Each rotor duct on the drone needs a lower section that carries the air from the frame down to the outlet grille and slows it on the way.

Use the duct's axis and the frame's underside, z 0. The duct above ends there with a 77.8 mm bore; a skirt 2 mm deep and 80.4 mm inside hangs round it, with a gap 7 mm wide where the motor wires leave. The grille's top edge slants. Measured from the axis, negative toward the drone's centre, it lies at −42 mm: z −37; −32: −29; −19: −18; −7: −13; +12: −9; +39: −4. The piece is held between frame and grille and has no screws of its own.

Three motor wires, 1.6 mm each and side by side, must get out at the top, 154° round from the outward direction. The only load is air pressure. We need 8,000 a year.

With only air pressure to carry, this can be a thin black ABS moulding. The wall is 1 mm, so the top edge is 79.8 mm across and sits in the skirt with 0.3 mm a side. The outside widens downward too, so at the skirt's lower rim only 0.1 mm a side is left. That is too little: two mouldings of this size can each be some 0.3 mm off across, so some liners would jam. The wires' notch doesn't help, as it cuts only the top 3.8 mm of a wall that is over 30 mm tall there. The outside must change: upright at 79.8 mm for the top 2.5 mm, which keeps 0.3 mm a side all through the skirt and leaves the wall 0.76 mm thick at its thinnest. The model below doesn't have this yet.

The air side starts at the duct's own 77.8 mm, so there is no step in the flow, and widens downward by 5.5° a side. That slows the air gently and is also generous draft: the core fills the cone from below and draws freely.

The lower edge follows the grille's slant. The piece is about 37 mm tall toward the drone's centre and only about 4 mm on the outside. Frame above and grille below trap it. A notch in the top edge, 6 mm wide at its narrowest and 3.8 deep, lets the three wires through in one row.

The model, in build123d:

```python
"""Duct liner, drawn in its place on the drone: the duct's axis stands at X 72, +X points outward, and the frame's underside (the brief's z 0) is at Z 454."""

import functools
import math
from build123d import *

DRAFT = 0.6
BAR_LINE = [(15, 406.5), (28, 415.5), (42, 426), (53, 437), (63, 440.5), (83, 445), (112, 450.5), (128, 452.8), (140, 454)]
ROTOR_R = 72
THROAT_R = 38.9
FRAME_Z = 454
STRUTS = (0, 154, 206)
LINER_T, LINER_FLARE = 1, 5.5
WIRE_NOTCH = (6, 3.8)


def lean(height, angle=DRAFT):
    return height * math.tan(math.radians(angle))


@functools.cache
def side_line(table):
    return Edge.make_bspline([(x, 0, z) for x, z in table], knots=[0] * 3 + list(range(len(table) - 2)) + [len(table) - 3] * 3, degree=3)


def under(table, lift=0.0):
    """All that lies under a side profile, across the whole duct."""
    line = side_line(tuple(table)).moved(Pos(0, -70, lift))
    a, b = line.position_at(0), line.position_at(1)
    corners = [b, Vector(b.X, b.Y, 370), Vector(a.X, a.Y, 370), a]
    return Solid.extrude(Face(Wire([line, *(Edge.make_line(p, q) for p, q in zip(corners, corners[1:]))])), (0, 140, 0))


def taper(d, root, tip, draft=DRAFT):
    """A round boss or core pin between two heights: d across at its tip, wider at its root."""
    length = abs(tip - root)
    return Solid.make_cone(d / 2 + lean(length, draft), d / 2, length, Plane((0, 0, root), z_dir=(0, 0, tip - root)))


def rib(x0, x1, thick, root, tip, draft=DRAFT):
    """A rib along X between two heights: thick at its tip, wider at its root."""
    grow = lean(abs(tip - root), draft)
    ends = [Wire.make_polygon([(x0 - g, -thick / 2 - g, z), (x1 + g, -thick / 2 - g, z), (x1 + g, thick / 2 + g, z), (x0 - g, thick / 2 + g, z)]) for z, g in ((root, grow), (tip, 0))]
    return Solid.make_loft(ends, ruled=True)


def liner_cone(depth):
    """The diffuser under a duct ring, depth outside its air side."""
    return taper(2 * (THROAT_R + depth), 405, FRAME_Z, LINER_FLARE).moved(Pos(ROTOR_R, 0))


with BuildPart() as liner:
    add(liner_cone(LINER_T))
    add(liner_cone(0), mode=Mode.SUBTRACT)
    add(under(BAR_LINE), mode=Mode.SUBTRACT)
    with Locations(Pos(ROTOR_R, 0) * Rot(0, 0, STRUTS[1])):  # the motor wires' way
        add(rib(THROAT_R - 3, THROAT_R + 4, WIRE_NOTCH[0], FRAME_Z, FRAME_Z - WIRE_NOTCH[1], 3), mode=Mode.SUBTRACT)

result = liner.part
```
